Inside a robot's wrist, a pinion of 56 teeth, module 1.5, drives a second shaft 105 mm away at two thirds of its speed. Design the driven gear on that shaft. Its datum is the outer face of the shaft's ball bearing, a 12 x 32 x 10 mm one whose outer ring stands still. The pinion's teeth run from 6 to 16 mm out from this face.

The shaft is 12 mm, with a 4 x 4 x 14 mm key and an M4 thread in its end, 15.5 mm out. The gear passes 5 N m, about 11 N m at peak, and reverses all the time in grease. The pocket round it has a radius of 66 mm, and its cover lies 21 mm from the datum. One per robot, 400 a year.

Two thirds of the speed from 56 teeth asks for 84, and (56 + 84) × 1.5 / 2 gives exactly the 105 mm between the shafts. The gear is 129 mm over its teeth, which fits the pocket.

Its rim is 10 mm wide, in line with the pinion. At 11 N m the teeth carry 175 N, which bends them with under 30 MPa, so wear matters more than strength. I use 42CrMo4, hob the teeth, harden them by induction and grind them.

A hub 24 mm across and 6 mm long brings the rim out to the pinion's plane. It bears on the bearing's inner ring and stays clear of the outer one. The bore is 11.99 mm, a light press that the end screw and a washer draw home. The gear ends at 16 mm, half a millimetre past the shaft, so the washer clamps the gear. The broached keyway sees about 120 MPa on the key's side at peak.

The part in FreeCAD (millimetres):

```python
"""Wrist wheel."""

import math
import FreeCAD as App
import Part
from FreeCAD import Vector

LEAD_IN = 0.5
FIT = 0.01  # how much smaller the gear's bore is than the shaft's 12 mm
KEYS = {12: (4, 4, 2.5)}  # DIN 6885 by shaft: width, height, depth of seat


def polar(r, angle, z):
    return Vector(r * math.cos(math.radians(angle)), r * math.sin(math.radians(angle)), z)


def keyway_top(shaft):
    return shaft / 2 + KEYS[shaft][1] - KEYS[shaft][2] + 0.2


def keyway(shaft, start, end):
    width = KEYS[shaft][0]
    return Part.makeBox(keyway_top(shaft), width, end - start, Vector(0, -width / 2, start))


BACKLASH = 0.12


def half_tooth(module, teeth, r):
    """Half the angle that a 20 degree involute tooth takes up at radius r."""
    pressure, pitch = math.radians(20), module * teeth / 2
    here = math.acos(min(pitch * math.cos(pressure) / r, 1))
    return (math.pi * module - BACKLASH) / (4 * pitch) + math.tan(pressure) - pressure - math.tan(here) + here


def tip_diameter(module, teeth):
    return module * (teeth + 2)


CROSS_SHAFT = 12
WRIST_FACE = 10
WRIST_GEAR_HIGH = 16
WRIST_HUB = 24

module, teeth = 1.5, 84
start, end = WRIST_GEAR_HIGH - WRIST_FACE, WRIST_GEAR_HIGH

# Half section of the hub and the blank, with chamfered corners
inside = (CROSS_SHAFT - FIT) / 2
hub = WRIST_HUB / 2
tip = tip_diameter(module, teeth) / 2
profile = [
    (inside + LEAD_IN, 0),
    (hub - LEAD_IN, 0),
    (hub, LEAD_IN),
    (hub, start),
    (tip - LEAD_IN, start),
    (tip, start + LEAD_IN),
    (tip, end - LEAD_IN),
    (tip - LEAD_IN, end),
    (inside + LEAD_IN, end),
    (inside, end - LEAD_IN),
    (inside, LEAD_IN),
]
points = [Vector(r, 0, z) for r, z in profile]
section = Part.Face(Part.makePolygon(points + points[:1]))
# Turned by half a tooth, the seam of the blank falls in a gap and in the keyway
section.rotate(Vector(0, 0, 0), Vector(0, 0, 1), 180 / teeth)
blank = section.revolve(Vector(0, 0, 0), Vector(0, 0, 1), 360)

pitch = module * teeth / 2
radii = (pitch - 1.25 * module, pitch, pitch + module + 0.3)
gaps = []
for k in range(teeth):
    left, right = [
        [polar(r, 360 * (k + n) / teeth + (1 - 2 * n) * math.degrees(half_tooth(module, teeth, r)), start - 0.5) for r in radii]
        for n in (0, 1)
    ]
    outline = Part.Wire([
        Part.Arc(*left).toShape(),
        Part.LineSegment(left[2], right[2]).toShape(),
        Part.Arc(*right[::-1]).toShape(),
        Part.LineSegment(right[0], left[0]).toShape(),
    ])
    gaps.append(Part.Face(outline).extrude(Vector(0, 0, end - start + 1)))

result = blank.cut(gaps).cut(keyway(CROSS_SHAFT, -100, 100))
Part.show(result)
```
